Spilled drinks and cardboard dust must stay out of the electronics under a robot's screwed lid, and this seal lies between lid and frame. The lid is 1.52 mm aluminium, 316 x 472 with 8 mm corners. The frame's opening is 284 x 440 on the same centre. Ten M4 screws hold the lid: at ±150 across with ±76 and ±228 along, and at 0 across with ±228 along. Their heads are 2.2 high. A moving load plate comes down to 6.0 mm above the frame's face and must touch nothing. The lid comes off for service, at 5 to 40 °C. 100 a year.

Height settles the thickness. Of the 6.0 mm under the plate, lid and screw heads take 3.72, which leaves 2.28. A 2 mm sheet squeezed by 0.75 takes 1.25, so the plate clears the heads by 1 mm.

The sheet is soft closed-cell EPDM sponge, because the lid is too thin to squeeze solid rubber. A solid sheet 1.5 thick, squeezed by 0.25, would take the same height. But even a soft one, of 2 MPa, pushes back with 5.3 N/mm on a rim 16 wide. Between screws 150 apart, a 30 mm strip of the lid would bow 11 mm under that, against 0.25 of squeeze. So the ring would hardly be pressed midway between screws, and a spill would get in there. The sponge pushes back with some 0.04 MPa, or 0.6 N/mm. In full that would bow the strip 1.3, but the push fades as the lid lifts, so the bow settles at about 0.55. Of the 0.75 of squeeze at the screws, that leaves about 0.2 midway. About one turn of each screw after the lid touches gives the 0.75.

EPDM does not mind water. But a sponge that stays pressed takes some set. If that costs a quarter of the squeeze, about 0.56 is left at the screws and 0.15 midway, so the ring still touches all round. A ring that stays flat when the lid comes off is replaced.

The ring matches the lid outside and the opening inside, so the rim is 16 wide. The holes are 5 for M4 screws, which leaves 5.5 of rubber on either side, and the screws do not drag it as they turn. It is laser-cut from sheet in one piece, so there are no joints to leak and no die to buy.

The part in OpenSCAD (millimetres):

```openscad
// Lid gasket, of soft closed-cell EPDM sponge.

$fn = 96;

WIDE = 5;  // clearance across bends and welds
LID = [316, 472];  // over the electronics, under the plate
LID_RIM = 16;
GASKET_T = 2;
RADIUS = 8;
QUARTERS = [[1, -1], [1, 1], [-1, 1], [-1, -1]];

function four(x, y) = [for (q = QUARTERS) [q[0] * x, q[1] * y]];

LID_X = (LID[0] - LID_RIM) / 2;
LID_Y = (LID[1] - LID_RIM) / 2;
LID_HOLES = concat(four(LID_X, LID_Y), four(LID_X, LID_Y / 3), [[0, LID_Y], [0, -LID_Y]]);

module block(width, length, radius) {
    offset(r = radius)
        square([width - 2 * radius, length - 2 * radius], center = true);
}

module holes(d, points) {
    for (p = points)
        translate(p)
            circle(d = d);
}

module gasket() {
    linear_extrude(height = GASKET_T)
        difference() {
            block(LID[0], LID[1], RADIUS);
            block(LID[0] - 2 * LID_RIM, LID[1] - 2 * LID_RIM, RADIUS);
            holes(WIDE, LID_HOLES);
        }
}

gasket();
```
